The layer at the front of a cam switch's stack houses its snap action and covers the live terminals behind it. 10,000 a year; damp air, -25 to +40 °C.

Take the shaft's axis as centre. The contact layer behind is 62 mm square, with terminal cells that spread over 57 x 84 mm. Screwdrivers reach its terminals at x = ±5.5 and ±21.5 mm, y = ±35.5 mm; fingers must not. A 62 mm square cap closes the layer 13 mm further forward. Two M4 screws at y = ±21.5 mm clamp the stack. Around them, spigots 6.8 mm wide and 1 mm high stand on the contact layer, and the cap has sockets 7 mm wide and 1 mm deep.

A detent wheel turns on a 13 mm hub. Its two arms, 6 mm wide, 4 mm thick and 16 mm long from the axis, must stop along x and, a quarter turn on, along y, against 4.5 N m. Two blocks, 13 mm wide and 10.6 mm high, slide on the 45° diagonal. Behind each, a 9 mm spring seats 36 mm from the axis and pushes with up to 82 N.

Snap action and finger protection share one tray, moulded in flame-retardant glass-filled nylon. Its 2 mm floor spreads over the terminal cells. Each screwdriver hole is 6.2 mm wide at the back and runs through a guard 6 mm high, which a finger can't enter.

Two channels, 13.4 mm wide, guide the blocks along the diagonal, where a square housing has the most length for springs. A 2.6 mm wall takes each spring, and a small ramp at its top lets the spring slide down into place.

The guides' inner ends are cut at 45°, so the wheel's arms land flat on them at both ends of the quarter turn. Two arms share the torque: 4500 / (2 x 14.4) = 156 N each, about 35 MPa on the 2.2 x 2 mm that touches, since draft frees the front half. Ribs 2 mm thick tie the guides to the outer wall just behind the stops, since the arms push them toward the channels.

Spigots and sockets line the tray up with its neighbours.

The part in build123d (millimetres):

```python
"""Detent housing. Its floor roofs the terminals, with a guarded hole over each screw."""

from math import radians, sin
from build123d import *

DRAFT, PLAY, ROOT_R = 0.6, 0.2, 0.5
UP = (Align.CENTER, Align.CENTER, Align.MIN)
SWITCH_W, SWITCH_CORNER, WALL = 62, 3, 2
DETENT_H = 13
TIE_PITCH = 43
TIE_HOLE = 4.3
TIE_BOSS = 9
SPIGOT_D = 6.8
SPIGOT_H = 1
HUB_BORE = 13.3
SPRING_SEAT, SPRING_LEAD = SWITCH_W / 2 - WALL, 0.8
CONTACT_X = 12.5
CONTACT_T = 2
TERMINAL_OFFSET = 8
CELL_W = 10.2
CELL_L = 9
TOOL_HOLE = 6.2
GUARD_H = 6
ENTRY_L = 5.5
BLADE_X = CONTACT_X + CONTACT_T / 2
TERMINAL_Y = (SWITCH_W + CELL_L) / 2
TERMINALS, ENTRIES = ([(side * BLADE_X + TERMINAL_OFFSET, end * y) for side in (1, -1) for end in (1, -1)]
                      for y in (TERMINAL_Y, TERMINAL_Y + (CELL_L + ENTRY_L) / 2))
TUNNELS = [(-x, -y) for x, y in TERMINALS]
ROWS = (2 * (BLADE_X + TERMINAL_OFFSET + WALL) + CELL_W, SWITCH_W + 2 * (CELL_L + WALL))
THROW, DIAGONAL = 90, 45
ARM_W = 6
BLOCK_W = 13
GUIDE_X, GUIDE_T, BUTTRESS_X, DETENT_SEAT, SPRING_ROOM = 11.5, 2.6, 14.2, 36, 9.5
BLOCK_Z = (DETENT_H + WALL) / 2


def between(x0, x1, y0, y1):
    return [(x0, y0), (x1, y0), (x1, y1), (x0, y1)]


def upright(part):
    """The faces along z, which take draft."""
    return part.faces().filter_by(lambda face: abs(face.normal_at().Z) < 1e-6)


def stacked(tray, height):
    """Gives a drafted tray its tie holes, spigots on top, sockets underneath, and the bore for a hub."""
    with BuildPart() as housing:
        add(tray)
        with GridLocations(0, TIE_PITCH, 1, 2):
            Cylinder(SPIGOT_D / 2, height + SPIGOT_H, align=UP)
            Cylinder(SPIGOT_D / 2 + 0.1, SPIGOT_H + PLAY, align=UP, mode=Mode.SUBTRACT)
            Cone(TIE_HOLE / 2, TIE_HOLE / 2 + 0.2, height + SPIGOT_H, align=UP, mode=Mode.SUBTRACT)
        Hole(HUB_BORE / 2)
    return housing.part


def spring_ramps(seat, top, depth, width):
    """Lead-ins down which two opposed springs slide to their seats."""
    with BuildPart() as ramps:
        with BuildSketch(Plane.XZ):
            Polygon((seat, top - depth), (seat + SPRING_LEAD, top), (seat, top))
            mirror(about=Plane.YZ)
        extrude(amount=width / 2, both=True)
    return ramps.part


guide, stop = BLOCK_W / 2 + PLAY, ARM_W / 2 / sin(radians(THROW / 2))
with BuildSketch() as guides:  # for the blocks; their slanted ends stop the wheel's arms
    Polygon((GUIDE_X, guide), (DETENT_SEAT, guide), (DETENT_SEAT, guide + GUIDE_T), (guide + GUIDE_T + stop, guide + GUIDE_T),
            (GUIDE_X, GUIDE_X - stop))
    Polygon(between(BUTTRESS_X, BUTTRESS_X + WALL, guide, SPRING_SEAT))  # ties the stop to the wall
    mirror(about=Plane.YZ)
    mirror(about=Plane.XZ)
with BuildPart() as tray:
    with BuildSketch():
        RectangleRounded(SWITCH_W, SWITCH_W, 1)
        RectangleRounded(*ROWS, ROOT_R)
    extrude(amount=WALL)
    with BuildSketch(), Locations(TERMINALS + TUNNELS):
        RectangleRounded(TOOL_HOLE + 3, TOOL_HOLE + 6, 1.5)
    extrude(amount=GUARD_H)
    with BuildSketch():
        RectangleRounded(SWITCH_W, SWITCH_W, SWITCH_CORNER)
        Rectangle(2 * (DETENT_SEAT + GUIDE_T), 2 * SWITCH_W, rotation=DIAGONAL, mode=Mode.INTERSECT)
    extrude(amount=DETENT_H)
    with BuildSketch(Plane.XY.offset(WALL)):
        RectangleRounded(2 * SPRING_SEAT, 2 * SPRING_SEAT, SWITCH_CORNER - WALL)
        Rectangle(2 * DETENT_SEAT, 2 * SWITCH_W, rotation=DIAGONAL, mode=Mode.INTERSECT)
        add(guides.sketch, rotation=DIAGONAL, mode=Mode.SUBTRACT)
        with GridLocations(0, TIE_PITCH, 1, 2):
            Circle(TIE_BOSS / 2, mode=Mode.SUBTRACT)
        fillet(vertices().filter_by(lambda v: abs(max(abs(v.X), abs(v.Y)) - SPRING_SEAT) < 1e-6 and Vector(v).length < DETENT_SEAT), ROOT_R)
    extrude(amount=DETENT_H, mode=Mode.SUBTRACT)
    draft(upright(tray), Plane.XY.offset(BLOCK_Z), DRAFT)
    add(spring_ramps(DETENT_SEAT, DETENT_H, 1.2, SPRING_ROOM), rotation=(0, 0, DIAGONAL), mode=Mode.SUBTRACT)
    with Locations(TERMINALS + TUNNELS):
        Cone(TOOL_HOLE / 2, TOOL_HOLE / 2 + 0.1, GUARD_H, align=UP, mode=Mode.SUBTRACT)

result = stacked(tray.part, DETENT_H)
```
